Near the tip of a robot's trunk, the last hinge turns on a steel axle. This piece holds the axle's left end and ties it to the lattice behind. Datum: the point on the axle's axis where the struts' axes meet it; x right, y up, z forward.

- Axle: 3 mm rod running toward (52, 1, 11) mm, ending 2.8 mm beyond the datum on the other side. It must not turn. It is put in last, from outside.
- A moving hub turns on the axle beside this piece and must stay clear of the struts; it can start 5.8 mm from the datum.
- Struts: 2 mm rods toward (13.8, 32, −19), fitted first, and (43, 2, −32), fitted second with its far end already fixed.
- Load from the axle: 36 N when the tendon drive stalls, square to the axle and toward the second strut's side.
- 600 a year; dry rooms.

An axle and two struts cross here at odd angles in a piece hardly larger than a fingertip, so it is printed from PA12 powder.

The axle has a six-sided boss, 5.3 mm across the flats. It runs from 3 mm outside the datum to 5.5 mm inside, which leaves 0.3 mm to the moving hub and holds that hub off the struts. The bore is 3.13 mm and goes right through, so the axle can be pushed in from outside and glued at its open end.

The first strut has a blind socket. The second cannot come in from its fixed end, so its hole passes through the node, and the rod is pushed in before the axle closes the way.

Each socket grips at least 5 mm of its rod. The load lies nearly in the plane of the axle and the second strut. That strut slants 49° from the axle, so it takes more than the load itself, about 36 / sin 49° = 48 N, and its glue sees 48 / (π × 2 × 5) = 1.5 MPa. A faceted hull joins sockets and boss.

The model, in OpenSCAD:

```openscad
// Node E1.

$fn = 96;

STRUT_D = 2;
AXLE_D = 3;
STRUT_STEP = 2;
NODE_WALL = 1;
SOCKET_GRIP = 3;  // a socket grips so much more than its strut's diameter
GLUE_PLAY = 0.15;
RUN_PLAY = 0.3;
AXLE_SOCKET = 5.5;  // so long that the knuckle clears the node's struts
KNUCKLE = 3.5;  // from a knuckle's centre toward its node

// The node's centre, and those of the nodes and knuckles around it
D1 = [-21, -66, 288];
D2 = [38, -66, 288];
E3 = [21, -96, 275];
E1 = [-22, -98, 307];
E2 = [30, -97, 318];
D1k = D1 + toward(D1, D2) * (9 + RUN_PLAY + KNUCKLE);
D2k = D2 + toward(D2, D1) * (7 + RUN_PLAY + KNUCKLE);

function toward(a, b) = (b - a) / norm(b - a);

function angle(at, a, b) = acos(toward(at, a) * toward(at, b));

// How far from a node's centre a strut must end to clear the others
function strut_clear(at, far, others) =
    (STRUT_D / 2 + 0.2) / tan(min([90, for (other = others) angle(at, far, other)]) / 2);

// and to clear the axle; in a knuckle a wall keeps the glue from it
function axle_clear(at, far, mate, wall) =
    let (slope = angle(at, far, mate))
    (AXLE_D / 2 + wall + STRUT_D / 2 * abs(cos(slope))) / sin(slope);

// Struts are cut to whole steps; what is spare is shared by both ends
function strut_end(far, near_back, far_back) =
    let (room = norm(far - E1) - near_back - far_back,
         spare = room - floor(room / STRUT_STEP) * STRUT_STEP)
    near_back + spare / 2;

D1k_END = strut_end(D1k,
    max(strut_clear(E1, D1k, [E3, E2]), axle_clear(E1, D1k, E2, 0.2)),
    max(strut_clear(D1k, E1, [E3, E2]), axle_clear(D1k, E1, D2, NODE_WALL)));
E3_END = strut_end(E3,
    max(strut_clear(E1, E3, [D1k, E2]), axle_clear(E1, E3, E2, 0.2)),
    strut_clear(E3, E1, [D2k, D1k, E2]));

// From the node's centre: z along a strut, x level
module along(far) {
    way = toward(E1, far);
    rotate([0, acos(way.z), atan2(way.y, way.x)])
        rotate(90)
            children();
}

module hexagon_bar(flats, z0, z1) {
    translate([0, 0, z0])
        cylinder(r = flats / sqrt(3), h = z1 - z0, $fn = 6);
}

// A faceted block that is spanned between its sockets' mouths
module gusset() {
    flats = STRUT_D + 2 * NODE_WALL;
    hull() {
        along(D1k) hexagon_bar(flats, 0, D1k_END + SOCKET_GRIP + STRUT_D);
        along(E3) hexagon_bar(flats, 0, E3_END + SOCKET_GRIP + STRUT_D);
    }
}

// A node goes onto its first strut; the one that follows is pushed in through it.
module sockets() {
    along(D1k)
        translate([0, 0, D1k_END])
            cylinder(r = (STRUT_D + GLUE_PLAY) / 2, h = 60);
    along(E3)
        translate([0, 0, -15])
            cylinder(r = (STRUT_D + GLUE_PLAY) / 2 + 0.005, h = 60);
}

difference() {
    union() {
        gusset();
        along(E2) hexagon_bar(AXLE_D + 2.3 * NODE_WALL, -AXLE_D, AXLE_SOCKET);
    }
    along(E2)
        cylinder(r = (AXLE_D + GLUE_PLAY) / 2 - 0.01, h = 60, center = true);
    sockets();
}
```
